An aileron servo sits inside a drone's left wing and must come out for service from below. The part closes the opening and carries the servo. Datum: the opening's centre; x aft, y toward the wing tip.

- Opening: 61 × 50.8 mm, with corner radii of 1.6 mm, in a flat 0.8 mm skin; the outside should be flush.
- Four 2.2 mm tapping screws at x = −25 and +11, y = ±21 mm. They bite into a plastic frame glued inside the skin, on which the cover seats. The frame's window reaches from x = −22.5 to +8.5 within y = ±24 mm, and from x = −24 to +12 within y = ±16.5 mm.
- Servo: 28 × 10 × 32 mm, lying flat, with its 28 mm side from x = −21 to +7 and its output face at y = 9. It has no mounting ears.
- Its arm turns about x = 0, 5 mm above the cover's inner face. It fills y = 10 to 13 and reaches 15 mm down into the open air, swinging about 24° each way.
- Rod force at stall: 67 N along x.
- 40 a year.

Since the servo has no ears, it is glued into a cradle on the cover, and both come out together with four screws. Two ribs, 1.3 mm thick and 20 mm long, stand 5 mm above the plate at the servo's ends. They place the servo, but can't hold the rod's 67 N alone: it acts along x, 10 mm below the plate's inner face and about 21 mm outboard of the servo's middle, so it also tips and twists the servo. The glue under the servo's 28 × 32 mm side carries this: tipping pulls on it with 67 × 10 / (32 × 28² / 6) = 0.16 MPa, and its shear, twist included, stays under 0.3 MPa. Epoxy on roughened PA12 holds several times that, but the whole side must be glued.

The plate is 60 × 50 × 0.9 mm, close to the skin's thickness, and lies flush with up to 0.5 mm of gap along its edges and 1.2 mm at its corners. The heads of the four screws stand 1.8 mm proud, so the outside isn't flush as asked. Countersunk screws must replace them. Their heads are 1.1 mm high, too much for a 0.9 mm plate, so it must be thickened inward to 1.5 mm over a 6 mm circle round each hole, and the frame needs a recess there, 6.4 mm wide and 0.7 mm deep. A 22 × 4.4 mm slot lets the arm through with at least 0.6 mm on each face and room for its swing.

The part is sintered in black PA12. Ribs, slot and screw holes come in one piece, and the left and right hands need no separate tools.

CAD program (FreeCAD, mm):

```python
"""Left servo cover, mirrored from the right one.

Here y runs toward the fuselage, so the wing tip and the arm's slot lie toward -y; z runs up into the wing from the cover's outside."""

import FreeCAD as App
import Part
from FreeCAD import Vector
from math import atan, degrees, sqrt

SIDES = (-1, 1)  # left, right
ENDS = (-1, 1)  # front, rear
GLUE = 0.1
WING_X, WING_Z, UNDER_SLOPE = 954, 447, 0.055  # the flat underside lies level
WING_ROOT, WING_TIP = 71, 1750
WING_ROWS = [(WING_ROOT, -94, 174), (570, -85, 161), (1070, -73, 149), (1300, -59, 143), (1400, -39, 142), (1500, -3, 150), (1650, 72, 165), (WING_TIP, 137, 176)]
AILERON_HINGE = (104, 3.4)
COVER_X, COVER_Y, COVER = 997, 1072, (60, 50, 0.9)
COVER_SCREWS = [(x, s * 21) for x in (-25, 11) for s in SIDES]
WING_SERVO, WING_SERVO_Y, WING_SERVO_ARM, HORN_ARM, AILERON_ROD = (28, 10, 32), 1081, 15, 18, 60


def point(location, x=0, y=0, z=0):
    return location.multVec(Vector(x, y, z))


def brick(xs, ys, zs):
    (x0, x1), (y0, y1), (z0, z1) = sorted(xs), sorted(ys), sorted(zs)
    return Part.makeBox(x1 - x0, y1 - y0, z1 - z0, Vector(x0, y0, z0))


def blend(rows, x):
    """The row at x on smooth curves through the rows that never overshoot them."""
    rates = [[(v - u) / (b[0] - a[0]) for u, v in zip(a, b)] for a, b in zip(rows, rows[1:])]
    slopes = [rates[0], *([2 * p * q / (p + q) if p * q > 0 else 0 for p, q in zip(a, b)] for a, b in zip(rates, rates[1:])), rates[-1]]
    if not rows[0][0] < x < rows[-1][0]:
        k = 0 if x <= rows[0][0] else -1
        return [v + s * (x - rows[k][0]) for v, s in zip(rows[k], slopes[k])]
    k = max(i for i, row in enumerate(rows) if row[0] < x)
    h = rows[k + 1][0] - rows[k][0]
    t = (x - rows[k][0]) / h
    return [(1 + 2 * t) * (1 - t) ** 2 * a + t * (1 - t) ** 2 * h * p + t * t * (3 - 2 * t) * b + t * t * (t - 1) * h * q for a, b, p, q in zip(rows[k], rows[k + 1], slopes[k], slopes[k + 1])]


WING = App.Placement(Vector(WING_X, 0, WING_Z), App.Rotation(Vector(0, 1, 0), degrees(atan(UNDER_SLOPE))))
UNDER_Z = point(WING, blend(WING_ROWS, COVER_Y)[2]).z + 0.35
HORN_PIN = point(WING, AILERON_HINGE[0], 0, AILERON_HINGE[1] - HORN_ARM)
WING_SERVO_Z = UNDER_Z + COVER[2] + WING_SERVO[1] / 2
WING_SERVO_X = HORN_PIN.x - sqrt(AILERON_ROD**2 - (WING_SERVO_Z - WING_SERVO_ARM - HORN_PIN.z) ** 2)


def rounded_brick(xs, ys, zs, r):
    """A brick with its upright edges rounded."""
    box = brick(xs, ys, zs)
    upright = [e for e in box.Edges if e.BoundBox.ZLength > 0.5 * box.BoundBox.ZLength]
    return box.makeFillet(r, upright)


SERVO_BAY_X = WING_SERVO_X - COVER_X


def make_right_servo_cover():
    """Flush in the lower skin; the servo lies in its cradle."""
    xs, top = (SERVO_BAY_X + 7 - WING_SERVO[0], SERVO_BAY_X + 7), WING_SERVO_Y - COVER_Y
    length, width, thickness = COVER
    cover = rounded_brick((-length / 2, length / 2), (-width / 2, width / 2), (0, thickness), 3)
    for x, y in COVER_SCREWS:
        cover = cover.cut(Part.makeCylinder(2.4 / 2, thickness + 2, Vector(x, y, -1)))
    cover = cover.cut(rounded_brick((SERVO_BAY_X - 11, SERVO_BAY_X + 11), (top + 0.4, top + 4.8), (-1, thickness + 1), 1))
    cradle = [brick((x + e * GLUE, x + e * 1.4), (top - 22, top - 2), (0.5, 6)) for e, x in zip(ENDS, xs)]
    return cover.multiFuse(cradle).removeSplitter()


result = make_right_servo_cover().mirror(Vector(0, 0, 0), Vector(0, 1, 0))
Part.show(result)
```
